In the legs of a small walking robot, a motor's own case serves as the upper part of each swinging link. This part extends the case down to the next pivot.

Dimensions are from the motor's axis, with the link hanging straight down.

- Case: 34 mm across its two faces, 24 mm wide fore and aft, ending 33 mm below the axis. Each face has two M2 threads, 6 mm deep, 30 mm below the axis and 9 mm either side of the middle.
- Pivot: 72 mm below the axis. A fork with inner faces 39.2 mm apart carries a 3 x 8 x 3 bearing in each leg. An M3 screw from outside clamps each bearing's inner ring to this part.
- A 1.5 mm lead runs down one side and needs tying 44 mm below the axis.
- Loads: 2.45 N m stall torque, and up to 110 N along the link.

Four go into each robot, 1,200 a year.

The motor is held by its tail alone, so the joint there must have no play. At stall the pivot sees 2.45 / 0.072 = 34 N sideways, 42 mm beyond the screws. That is 1.43 N m on a row 18 mm wide, about 40 N on each of four screws; the 110 N adds 28 N each. I countersink the holes, so that the screws' cones carry this force instead of loose clearance holes.

The piece is a channel of 2 mm 5052-H32 sheet. Its legs lie on the case's faces, which makes it 38 mm wide, 0.6 mm short of the fork on each side. A web 16 mm high joins them behind, just below the case, and keeps them from spreading.

Below the web the legs taper to a boss of 5.5 mm radius, with an M3 thread for the pivot screw. Two 2.4 mm holes, 4.6 mm apart, take the cable tie. They are in both legs, so one piece suits left and right.

The model, in build123d:

```python
"""Rear link."""

from math import acos, atan2, cos, hypot, pi, sin
from build123d import *

T = 2
M2_CLEAR = 2.4
M3 = 3
SUNK = dict(radius=1.25, counter_sink_radius=2.25, counter_sink_angle=90)  # for an ISO 10642 M2 head, whose cone locates the plate without play
SERVO_W = 24
SERVO_D = 34
TAIL = 33
CASE_R = 3
CASE = SERVO_D / 2
TAIL_ROW = TAIL - CASE_R
ROW_Y = SERVO_W / 2 - CASE_R
BOSS_R = 5.5
LINK = 72
TIE_X = 2.3
TIE_Z = -44
X = Vector(1, 0, 0)
Y = Vector(0, 1, 0)


def wrap(*discs):
    """The outline of a band drawn anticlockwise round discs (x, y, r): r = 0 is a corner, r < 0 a hollow."""
    spans = []
    for (x0, y0, r0), (x1, y1, r1) in zip(discs, discs[1:] + discs[:1]):
        spans.append(atan2(y1 - y0, x1 - x0) - acos((r0 - r1) / hypot(x1 - x0, y1 - y0)))
    edges = []
    for k, (x, y, r) in enumerate(discs):
        before, after, (x1, y1, r1) = spans[k - 1], spans[k], discs[(k + 1) % len(discs)]
        turn = (after - before) % (2 * pi) - (2 * pi if r < 0 else 0)
        arc = [Vector(x + r * cos(before + f * turn), y + r * sin(before + f * turn)) for f in (0, 0.5, 1)]
        if r:
            edges.append(Edge.make_three_point_arc(*arc))
        edges.append(Edge.make_line(arc[2], (x1 + r1 * cos(after), y1 + r1 * sin(after))))
    return Face(Wire(edges))


def fold(start, end, u, v, t=T):
    """A right-angle fold about the line start-end, from direction u round to direction v."""
    a, b = Vector(start), Vector(end)
    section = Face(Wire.make_polygon([a + u * t, b + u * t, b + u * 2 * t, a + u * 2 * t]))
    return Solid.revolve(section, 90, Axis(a, u.cross(v)))


def mouths(spots, toward):
    """The places of holes in a face that looks that way."""
    return Locations(*[Plane(at, z_dir=toward) for at in spots])


flat, back, top, low = CASE - T, SERVO_W / 2 - T, -TAIL - 3, -TAIL - 19
with BuildPart() as link:
    with BuildSketch(Plane.XZ.offset(CASE)):
        add(wrap((0, -LINK, BOSS_R), (back, low - T, 0), (back, top + T, 0), (ROW_Y, -TAIL_ROW, 3.2), (0, -TAIL_ROW + 2, 4), (-ROW_Y, -TAIL_ROW, 3.2)))
        with Locations((0, -LINK)):
            Circle(M3 / 2, mode=Mode.SUBTRACT)
        with Locations((0, TIE_Z), (2 * TIE_X, TIE_Z)):
            Circle(M2_CLEAR / 2, mode=Mode.SUBTRACT)  # for a cable tie
    extrude(amount=T)
    with mouths([(x, -CASE - T, -TAIL_ROW) for x in (-ROW_Y, ROW_Y)], -Y):
        CounterSinkHole(**SUNK, depth=T)
    add(fold((back, -flat, low), (back, -flat, top), -Y, X))
    mirror(about=Plane.XZ)
    with BuildSketch(Plane.YZ.offset(back + T)):
        with Locations((0, (top + low) / 2)):
            Rectangle(2 * flat, top - low)
    extrude(amount=T)

result = link.part
```
